Needed: a wheel that is driven low down, and drives a pinion above a fixed hood on the same axis. It is for a servo's gear train. Heights are above the servo's base, in mm.

- Hood: 7.6 across up to z 29, then 6.2. A bush in it ends at z 30.
- Driver: 11 teeth, module 0.3, 20°, shift +0.45, from z 25.8 to 27.9, 9.3 away. Reduction 4.64:1; 0.21 N m on this wheel at stall.
- Own pinion: 9 teeth, module 0.4, shift +0.5, turned down to 4 from z 30.0 to 31.7. Only its end may rest on the bush.
- On the driver's axis, other gears turn: one 15.6 across below z 25.8, one 6.8 across above z 27.9, and one 15.4 across above z 32.1.
- Keep 0.4 between gears that overlap.

A flat wheel can't reach from the driver to the pinion, because the hood is in the way. So this one is a cup: 51 teeth on its rim, and its hub in the roof 4 mm higher.

- The rim is 1.3 mm thick, from z 26.2 to 27.5, which keeps 0.4 mm to the gears below and above.
- The cup is 10.4 mm outside, 0.7 mm clear of the 6.8 mm pinion beside it. Its bore of 8.2 mm clears the hood by 0.3 mm.
- The roof is 1.5 mm. Its hole is broached to the pinion's tooth form, so that 0.21 N m goes through flanks and not through friction.

The teeth carry 0.21 N m / 7.65 mm = 27 N, little enough for hard-anodised 7075. Turning gives the cup, and the rim is then hobbed.

The part in build123d (millimetres):

```python
"""Second wheel. Its origin is on its axis, at the rim's underside, which is at z 26.2 in the servo; the roof is up."""

import math
from typing import NamedTuple
from build123d import *

STANDING = (Align.CENTER, Align.CENTER, Align.MIN)
SIDES = (1, -1)
LEAD_IN = 0.3
DECK_UNDER = 22.6


class Gear(NamedTuple):
    module: float
    teeth: int
    shift: float
    tip_d: float
    backlash: float  # comes off the tooth's thickness

    @property
    def root_d(self):
        return self.module * (self.teeth - 2.5 + 2 * self.shift)


class Compound_gear(NamedTuple):
    """A wheel that is pressed on the turned-down teeth of its pinion."""
    wheel: Gear
    face: float
    pinion: Gear
    shank_d: float
    pilot_d: float


class Bush(NamedTuple):
    """A knurled brass bush, and the boss that it is pressed into."""
    d: float
    length: float
    boss_d: float


PRESSURE_ANGLE = 20
PINION_PLAY = 0.01
FINE_PLAY = 0.04
FINE_PINION, FINE_WHEEL = Gear(0.3, 11, 0.45, 4.1, PINION_PLAY), Gear(0.3, 51, -0.45, 15.6, FINE_PLAY)  # the first two meshes
FIRST = Compound_gear(FINE_WHEEL, 0.8, FINE_PINION, 3.5, 3)
SECOND = Compound_gear(FINE_WHEEL, 1.3, Gear(0.4, 9, 0.5, 4.7, PINION_PLAY), 4, 3.3)
OUTPUT_FACE = 3.8
GEAR_GAP = 0.4
PROUD = 0.2  # of a pinion beyond its wheel: only the pinions' ends bear
SHANK_PRESS = 0.04
CUP_D, CUP_BORE, CUP_ROOF = 10.4, 8.2, 1.5  # the second wheel's hub, over the hood
DISH_D = 8.6  # for a wheel with a dish; this one has none
LONG_BUSH = Bush(5, 2.2, 7.6)
FIRST_PINION_Z = DECK_UNDER + LONG_BUSH.length
FIRST_WHEEL_Z = FIRST_PINION_Z + PROUD
SECOND_WHEEL_Z = FIRST_WHEEL_Z + FIRST.face + GEAR_GAP
OUTPUT_Z = SECOND_WHEEL_Z + SECOND.face + GEAR_GAP  # the driver's top, on which the 6.8 mm pinion stands
THIRD_WHEEL_Z = OUTPUT_Z + OUTPUT_FACE + GEAR_GAP
CUP_HEIGHT = THIRD_WHEEL_Z - GEAR_GAP - SECOND_WHEEL_Z


def level(z):
    """A sketch plane at height z that faces up."""
    return Plane.XY.offset(z)


def polar(r, angle):
    return r * math.cos(angle), r * math.sin(angle)


def flank(gear, inner_d, outer_d):
    """Radius and half angle of a tooth from inner_d to outer_d; under the base circle it is radial."""
    alpha = math.radians(PRESSURE_ANGLE)
    base = gear.module * gear.teeth / 2 * math.cos(alpha)
    involute = lambda a: math.tan(a) - a
    at_base = (math.pi / 2 + 2 * gear.shift * math.tan(alpha) - gear.backlash / gear.module) / gear.teeth + involute(alpha)
    start = max(base, inner_d / 2)
    radii = [start + (outer_d / 2 - start) * f for f in (0, 0.25, 0.6, 1)]
    curve = [(r, at_base - involute(math.acos(base / r))) for r in radii]
    return [(inner_d / 2, at_base)] * (start > inner_d / 2) + curve


def toothed(gear, z, inner_d=None, outer_d=None):
    """The outline of a spur gear at height z, with a tooth on +x."""
    points = flank(gear, inner_d or gear.root_d, outer_d or gear.tip_d)
    (root_r, root_half), (tip_r, tip_half), pitch = points[0], points[-1], math.tau / gear.teeth
    with BuildSketch(level(z)) as outline:
        with BuildLine():
            for middle in (k * pitch for k in range(gear.teeth)):
                for side in SIDES:
                    spots = [polar(r, middle + side * half) for r, half in points]
                    Spline(*spots[-4:])
                    if len(spots) > 4:
                        Line(*spots[:2])
                ThreePointArc(*(polar(tip_r, middle + a) for a in (-tip_half, 0, tip_half)))
                ThreePointArc(*(polar(root_r, middle + a) for a in (root_half, pitch / 2, pitch - root_half)))
        make_face()
    return outline.sketch


stage = SECOND
height = CUP_HEIGHT
cup = True
dish = 0

with BuildPart() as part:
    extrude(toothed(stage.wheel, 0), amount=stage.face)
    if cup:
        Cylinder(CUP_D / 2, height, align=STANDING)
        chamfer(part.edges().group_by(Axis.Z)[-1], LEAD_IN)
        Cylinder(CUP_BORE / 2, height - CUP_ROOF, align=STANDING, mode=Mode.SUBTRACT)
    if dish:
        Cylinder(DISH_D / 2, dish, align=STANDING, mode=Mode.SUBTRACT)
    extrude(toothed(stage.pinion._replace(backlash=0), 0, stage.pilot_d, stage.shank_d - SHANK_PRESS), amount=height, mode=Mode.SUBTRACT)

result = part.part
```
